- Rolls round a steel pipe under pressure and wedges a groove through its wall without chips.
- Turns on a fixed hardened pin, 8.96 mm across.
- Datum: the wheel's centre. It runs between two cheeks 20.1 mm apart, faced to 12 mm from the axis. Further out the room narrows to 17 mm.
- Pipe: 114.3 or 168.3 mm outside, walls up to 7.1 mm. The wheel must pass right through.
- Radial load: up to 6.1 kN while rolling to and fro.
- Four wheels share one groove and must meet within 0.5 mm along the pipe, so side play matters.
- Wet, gritty, little oil. The wheel wears and is replaced on site.
- 12,000 a year, plus spares.

The edge must stay sharp in steel pipe, so the wheel is O1 tool steel, turned, hardened, and then ground on bore, hub faces and bevels.

It is 46 mm across. The blade rises 11 mm from a 24 mm shoulder, which leaves 3.9 mm in hand on a 7.1 mm wall. The shoulder also limits how deep the wheel can sink.

The blade is 4.8 mm thick at its root and 2 mm thick where the last bevel starts, 2 mm from the edge. That bevel ends in a land of 0.1 mm, because a true knife edge would chip. A 0.8 mm radius at the root eases the change of section.

The hub is 20 mm wide and leaves 0.05 mm a side between the cheeks. That width steadies the wheel and spreads the load on its 9 mm bore: 6,100 / (9 × 20) = 34 MPa, which suits a slow, poorly oiled bearing. Both sides are alike, so the wheel can go in either way round.

The part in FreeCAD (millimetres):

```python
"""Cutter wheel."""

import FreeCAD as App
import Part
from FreeCAD import Vector

WHEEL_D = 46
SHOULDER_D = 24
HUB_D = 20
HUB_Z = 10
SHOULDER_Z = 4.5
ROOT_R = 0.8
BLADE = [(SHOULDER_D / 2, 2.4), (WHEEL_D / 2 - 2, 1), (WHEEL_D / 2, 0.05)]  # radius, half thickness
AXLE_HOLE = 9

side = [
    (AXLE_HOLE / 2, HUB_Z),
    (HUB_D / 2 - 0.5, HUB_Z),
    (HUB_D / 2, HUB_Z - 0.5),
    (HUB_D / 2, SHOULDER_Z),
    (SHOULDER_D / 2, SHOULDER_Z),
    *BLADE,
]
outline = [*side, *[(r, -z) for r, z in reversed(side)], side[0]]
section = Part.Face(Part.makePolygon([Vector(r, 0, z) for r, z in outline]))
wheel = section.revolve(Vector(0, 0, 0), Vector(0, 0, 1), 360)

roots = [
    e
    for e in wheel.Edges
    if isinstance(e.Curve, Part.Circle)
    and (round(e.Curve.Radius, 3), round(abs(e.Curve.Center.z), 3)) in ((HUB_D / 2, SHOULDER_Z), BLADE[0])
]
wheel = wheel.makeFillet(ROOT_R, roots)

result = wheel
Part.show(result)
```
